- Gives a hand-set slider five firm positions; the slider sets how deep a ventilator squeezes its bag.
- Datum: motor axis on the slider. y runs along the slider, negative toward the finger ring; z is up.
- The slider is polycarbonate, 6 mm thick, with its lower edge at z -19. Its finger hole, 26 mm across, is centred at y -100, so there is little material beyond y -90.
- It passes through a wall slot 6.45 mm wide, so nothing may stand out from its faces.
- A steel gate, 2 mm thick, rises 2 mm past the lower edge. The five settings are 5.5 mm apart, with the gate at y -84.65 to -62.65.
- Each breath drives the slider away from the ring, with 223 N on the gate, or 335 N at the relief pressure. About 900,000 breaths between services.
- Quantity: 100 a year.

Teeth in the clear slider itself would tire, so the notches are cut in an aluminium inlay as thick as the slider, 6 mm, milled from plate.

Each notch is 2.4 mm wide and 3.5 mm deep with a round bottom, which leaves teeth 3.1 mm thick between notches and one of 2.65 mm at the ring end. With the gate's full force 2.5 mm above the root of that thinnest tooth, bending is 6 x 223 x 2.5 / (6 x 2.65²) = 79 MPa, and 119 MPa at the relief pressure.

A 0.6 mm lead-in helps the gate find its notch. It is cut only on the flank that the breath does not load, so the bearing flank stays whole.

The strip is 7 mm high and runs from y -88.5 to -47. Near the ring there is little slider above it to hold on to. So its hold is at the other end: a dovetail 16 mm high, which is bonded in with epoxy. With its corners rounded it widens by only 0.6 mm, from 10.8 to 11.4 mm, so it is chiefly the epoxy that keeps the strip from dropping out.

CAD program (CadQuery, mm):

```python
"""Rack. The origin is on the motor's axis, in a face of the slider. x runs along the slider (the brief's y), y is up (the brief's z) and z runs through the thickness. Each notch has its lead-in on the flank that the breath doesn't load."""

import cadquery as cq

PLAY = 0.15  # between the slotted wall and the gate
WIDTH = 145
SLIDER_T = 6
SLIDER_H = 38
NOTCHES, NOTCH_PITCH, NOTCH_W, NOTCH_DEPTH, NOTCH_LEAD_IN = 5, 5.5, 2.4, 3.5, 0.6
RACK_FROM = -88.5
RACK_TO = -47
RACK_H = 7
RACK_R = 3.5
TENON_W, TENON_H, TENON_FLARE = 10, 16, 2.5
LATCH_T = 2
LATCH_Y = -(WIDTH / 2 + PLAY + LATCH_T / 2)  # middle plane


def outline(*corners):
    """A polygon, extruded; a corner with a third number is rounded by that radius."""
    body = cq.Workplane("XY").polyline([c[:2] for c in corners]).close().extrude(SLIDER_T)
    for x, y, r in (c for c in corners if len(c) == 3):
        body = body.edges("|Z").edges(cq.selectors.NearestToPointSelector((x, y, SLIDER_T / 2))).fillet(r)
    return body


NOTCH_PLACES = [LATCH_Y + NOTCH_PITCH * (k - NOTCHES // 2) for k in range(NOTCHES)]


def rack_blank():
    """A strip in the slider's lower edge, with a dovetail where the slider is whole."""
    neck = RACK_TO - TENON_W
    corners = ((RACK_FROM, 0), (RACK_TO, 0), (RACK_TO, TENON_H, RACK_R), (neck - TENON_FLARE, TENON_H, RACK_R), (neck, RACK_H, 2.5), (RACK_FROM, RACK_H, RACK_R))
    return outline(*corners).translate((0, -SLIDER_H / 2, 0))


flank, c = NOTCH_W / 2, NOTCH_LEAD_IN
notch = (
    cq.Workplane("XY")
    .moveTo(-flank, 0)
    .lineTo(-flank, NOTCH_DEPTH - flank)
    .threePointArc((0, NOTCH_DEPTH), (flank, NOTCH_DEPTH - flank))
    .lineTo(flank, c)
    .lineTo(flank + c, 0)
    .close()
    .extrude(SLIDER_T)
)

result = rack_blank()
for y in NOTCH_PLACES:
    result = result.cut(notch.translate((y, -SLIDER_H / 2, 0)))
```
